Two slotted frames are pulled together by this bolt, which hooks into the second one. Its end must enter a slot with an 8.2 mm mouth, even 1 mm off centre, turn 90° clockwise seen from the handle, and stop by itself against the walls of the 16.5 mm channel behind the 2 mm lips. Measured from the face that bears on the lips, the bolt runs through an 8.2 mm guide bore, and a clamping knob's thrust face sits at 49.5 mm, or 2 mm lower on thin profiles. The knob is 10.5 mm high, and its M8 thread starts 4.1 above the thrust face. Above it come at least 8 mm of free run, a 4 mm M8 jam nut and a handle that takes 6.5 mm of thread. The pull is 0.9 kN standing and 1.6 kN briefly, and the handle may be forced with 4 N m. It works in the damp; 30,000 a year.

At this volume the bolt is cold headed from C10C wire, with a rolled thread and zinc plating against the damp. The head is upset oblong. Even a full round crown of 18.5 mm would take only about 17 mm of 7.5 mm wire, 2.3 diameters, short enough not to buckle.

The head is then trimmed to a parallelogram 7.6 wide and 16.6 long. Its 14° skew lets the leading corners, 7.5 mm from the axis, pass the walls at 8.25. The trailing corners, at 8.9, stop on them. What remains of the 32° cone rises from a flat under 5 mm across and steers the head into the slot.

The head is 5 mm high. At 1.6 kN it bends with about 137 MPa beside the shank (800 N × 2.5 mm on 14.6 mm³). A 0.6 mm radius joins head and shank.

The bolt is 80 mm long under the head. Its top 31.5 mm are threaded, the lowest 2.5 of them run-out, which leaves 9.5 mm of free run above the clamped knob. The tip has a 0.8 chamfer to start the nuts.

The part in CadQuery (millimetres):

```python
"""Hammer bolt, head down: z = 0 is the head's outer end, and the face that bears on the lips is at z = 5."""

from math import radians, tan
import cadquery as cq

THREAD = 8
BOLT_L = 85
THREAD_L = 31.5
SHANK_D, TIP_CHAMFER, UNDER_HEAD_R = 7.5, 0.8, 0.6
HEAD_L, HEAD_W, HEAD_H = 15, 7.6, 5  # passes the slot's mouth
HEAD_SKEW, HEAD_CORNER_R = 14, 0.6  # turned clockwise, the short corners clear the channel's walls and the long ones stop on them
HEAD_D, HEAD_RIM, CROWN_D, CROWN_R = 18.5, 1, 5.5, 1.5  # the crown that the head is cut from; its 32 degree cone finds the slot


def head_section():
    """Half section of the crown and the plain shank, with the radius between them."""
    return (
        cq.Sketch()
        .polygon([(0, 0), (CROWN_D / 2, 0), (HEAD_D / 2, HEAD_H - HEAD_RIM), (HEAD_D / 2, HEAD_H),
                  (SHANK_D / 2, HEAD_H), (SHANK_D / 2, BOLT_L - THREAD_L), (0, BOLT_L - THREAD_L), (0, 0)])
        .vertices(cq.selectors.NearestToPointSelector((CROWN_D / 2, 0, 0)))
        .fillet(CROWN_R)
        .reset()
        .vertices(cq.selectors.NearestToPointSelector((SHANK_D / 2, HEAD_H, 0)))
        .fillet(UNDER_HEAD_R)
        .reset()
    )


def head_plan():
    """The parallelogram that the head is trimmed to."""
    x, y, skew = HEAD_L / 2, HEAD_W / 2, HEAD_W / 2 * tan(radians(HEAD_SKEW))
    return (
        cq.Sketch()
        .polygon([(-x - skew, -y), (x - skew, -y), (x + skew, y), (-x + skew, y), (-x - skew, -y)])
        .vertices()
        .fillet(HEAD_CORNER_R)
        .reset()
    )


head = (
    cq.Workplane("XZ")
    .placeSketch(head_section())
    .revolve(360, (0, 0, 0), (0, 1, 0))
    .intersect(cq.Workplane("XY").placeSketch(head_plan()).extrude(BOLT_L))
)

thread = (
    cq.Workplane("XY", origin=(0, 0, BOLT_L - THREAD_L))
    .circle(THREAD / 2)
    .extrude(THREAD_L)
    .edges(">Z")
    .chamfer(TIP_CHAMFER)
)

result = head.union(thread)
```
